- Seals a U-shaped edge between a plastic frame and a thin glass plate, holding back under 100 mm of buffer.
- Datum: the groove's floor. The groove is 5 wide and 2.5 deep, with a central tongue 3 wide and 2 high.
- Its centre line has arms 93 apart, 70 above the bottom run, and corners of 5 radius.
- The glass face sits anywhere from 4.2 to 5.1 above the groove's floor.
- The glass is 1 thick and ends 64 above the bottom run. Beyond that edge the arms must seal on a surface 1 further away.
- Closing force: no more than about 0.4 N per mm of length, because a hand latch supplies it.
- Plates are changed after every run; buffer reaches 50 °C.
- 10,000 a year.

A 0.9 mm spread in glass position with so little force rules out a solid strip: at 30 Shore A, 5 mm wide and squeezed 30%, it would push with about 1.7 N/mm. This gasket is a hollow arch, 6 mm high with 1 mm walls. The glass squeezes it by 0.9 to 1.8 mm, which is 15 to 30%. Its force is estimated at 0.18 to 0.38 N/mm and is to be tested.

It is pressed in 30 Shore A silicone, which stays soft in warm buffer. The underside is open, so the mould can form the hollow and the gasket sits astride the tongue. The feet are 5.4 mm wide in a 5 mm groove, and that pinch holds them without glue. The crown is rounded.

Near the tips the arch rises to 7 mm. The step starts 0.1 mm below the plate's top edge, so it butts on that edge and closes the corner.

The model, in CadQuery:

```python
"""Gasket. Drawn free, lying on its feet: they are tight beside the tongue, and its crown stands into the glass."""

import cadquery as cq

SHORT_H = 73
SHORT_T = 1
CHAMBER_X = 42
CHAMBER_Z = 23.5
LEDGE_Z = 10
GROOVE_W, GROOVE_LIP, TONGUE_H, GASKET_TOP = 5, 2, 2, 89
GASKET_H = 6
GASKET_WALL = 1
GASKET_FIT = 0.4
STEP_FIT = 0.1
GASKET_X, GASKET_Z = CHAMBER_X + GROOVE_LIP + GROOVE_W / 2, CHAMBER_Z - GROOVE_LIP - GROOVE_W / 2


def band(width):
    """The gasket's U as a flat band."""
    r = width / 2
    bend_x, bend_z = GASKET_X - GROOVE_W, GASKET_Z + GROOVE_W
    return (
        cq.Workplane("XY")
        .moveTo(-GASKET_X - r, GASKET_TOP)
        .lineTo(-GASKET_X - r, bend_z)
        .tangentArcPoint((-bend_x, GASKET_Z - r), relative=False)
        .lineTo(bend_x, GASKET_Z - r)
        .tangentArcPoint((GASKET_X + r, bend_z), relative=False)
        .lineTo(GASKET_X + r, GASKET_TOP)
        .tangentArcPoint((GASKET_X - r, GASKET_TOP), relative=False)
        .lineTo(GASKET_X - r, bend_z)
        .tangentArcPoint((bend_x, GASKET_Z + r), relative=False)
        .lineTo(-bend_x, GASKET_Z + r)
        .tangentArcPoint((-GASKET_X + r, bend_z), relative=False)
        .lineTo(-GASKET_X + r, GASKET_TOP)
        .tangentArcPoint((-GASKET_X - r, GASKET_TOP), relative=False)
        .close()
    )


def arch(inset):
    """The gasket's round-backed body, or the room so far inside it; its tips step up over the short plate's top edge."""
    width, step = GROOVE_W - 2 * inset, LEDGE_Z + SHORT_H - STEP_FIT + inset

    def ridge(rise):
        return band(width).extrude(GASKET_H + rise - inset).faces(">Z").edges().fillet(width / 2 - 0.2)

    tips = cq.Workplane("XY").box(
        4 * GASKET_X, GASKET_TOP, 4 * GASKET_H, centered=(True, False, True)
    ).translate((0, step, 0))
    return ridge(0).cut(tips).union(ridge(SHORT_T).intersect(tips))


gasket = (
    arch(0)
    .union(band(GROOVE_W + GASKET_FIT).extrude(TONGUE_H))
    .cut(arch(GASKET_WALL))
)

result = gasket
```
